- Holds one end bearing of a winch drum's shaft in a side plate.
- Plate: 8 mm thick, bored 56 mm through, with four M5 threads on a 66 mm circle. Datum is its inner face; outward is positive.
- Bearing: 6204, 47 mm outside and 14 mm wide, standing outer ring. Its outer end lies at +5 mm, or on one side of the unit at +3.5 mm, with a wave spring behind it.
- A 26 mm spacer on the shaft turns through the outer end at one side.
- Radial load below 1 kN; axially only the spring's push.
- Inside the plate, the drum's hollow end, 92 mm in bore, can pass over the housing. Beyond +8 mm other parts begin.
- Indoor workshop air; 1,000 a year.

The bearing is 14 mm wide and the plate only 8 mm thick, so the plate can't hold it alone. A turned flange housing in 6061-T6 gives it a seat 14 mm long: 47.015 mm in bore, from −9 to +5 mm. The small clearance lets the standing ring slide, which the wave spring needs. The pressure is low: 1,000 N / (47 × 14 mm) = 1.5 MPa.

At +5 mm the bore steps down to 42 mm. That lip stops the bearing or backs the spring, and leaves 8 mm all round the 26 mm spacer.

The 55.96 mm spigot centres the housing in the plate. It is 7.8 mm long, so it stays just below the plate's outer face. The flange is 5 mm thick and 76 mm across. That covers the screw circle and still passes inside the drum's 92 mm end. Four 5.5 mm holes are drilled in a jig, and the same piece serves both sides.

CAD program (build123d, mm):

```python
"""Drum housing."""

import math
from build123d import *

DOWN = (Align.CENTER, Align.CENTER, Align.MAX)
CLEAR = {3: 3.4, 4: 4.5, 5: 5.5, 6: 6.6, 8: 9, 10: 11, 12: 13}
B6204 = (20, 47, 14)
SLIP = 0.02
SEAT = 0.015  # in the housing: a standing outer ring slides, H7
LEAD = 0.5  # lead-in chamfer


def polar(radius, angle, about=(0, 0)):
    return (about[0] + radius * math.cos(math.radians(angle)), about[1] + radius * math.sin(math.radians(angle)))


def bolt_circle(diameter, count, first, about=(0, 0)):
    return [polar(diameter / 2, first + k * 360 / count, about) for k in range(count)]


SEAT_END, HOUSING_FLANGE_T, HOUSING_L = 5, 5, 7.8  # from the plate's inner face: the flange inward, the other two outward
DRUM_HOUSING = (B6204, 56, 76, 66)


def rounded(points, plane=Plane.XY):
    """A polygon through (x, y) or (x, y, corner radius)."""
    area = sum(a[0] * b[1] - a[1] * b[0] for a, b in zip(points, points[1:] + points[:1]))
    with BuildSketch() as sketch:
        with BuildLine():
            Polyline([p[:2] for p in points][::1 if area > 0 else -1], close=True)
        make_face()
        for p in points:
            if len(p) > 2 and p[2] > 0:
                fillet(sketch.vertices().sort_by_distance((*p[:2], 0))[0], p[2])
    return plane * sketch.face()


def section(points):
    """Half the section of a round piece: (diameter, z) or (diameter, z, corner radius)."""
    return rounded([(p[0] / 2, *p[1:]) for p in points], Plane.XZ)


def stepped(steps, start):
    """Outline of a shaft from (diameter, end) steps, with a lead-in on every outer corner."""
    points, sizes = [], [0] + [d for d, _ in steps] + [0]
    for k, (d, end) in enumerate(steps):
        first, last = min(LEAD, (d - sizes[k]) / 5), min(LEAD, (d - sizes[k + 2]) / 5)
        points += [(d - 2 * first, start), (d, start + first)] if first > 0 else [(d, start)]
        points += [(d, end - last), (d - 2 * last, end)] if last > 0 else [(d, end)]
        start = end
    return points


def drill(places, diameter, depth):
    with Locations(*places):
        Cylinder(diameter / 2, depth, align=DOWN, mode=Mode.SUBTRACT)


def housing_outline(bearing, spigot, flange, _):
    """Outside and inside, from the end that faces the drum."""
    start = SEAT_END - bearing[2]
    outside = stepped([(spigot, -HOUSING_FLANGE_T), (flange, 0), (spigot - 2 * SLIP, HOUSING_L)], start)
    return outside, [(bearing[1] + 2 * LEAD, start), (bearing[1] + SEAT, start + LEAD), (bearing[1] + SEAT, SEAT_END), (bearing[1] - 5, SEAT_END), (bearing[1] - 5, HOUSING_L)]


sizes = DRUM_HOUSING

outside, inside = housing_outline(*sizes)
with BuildPart() as part:
    revolve(section(outside + inside[::-1]), Axis.Z)
    drill(bolt_circle(sizes[3], 4, 45), CLEAR[5], HOUSING_FLANGE_T)

result = part.part
```
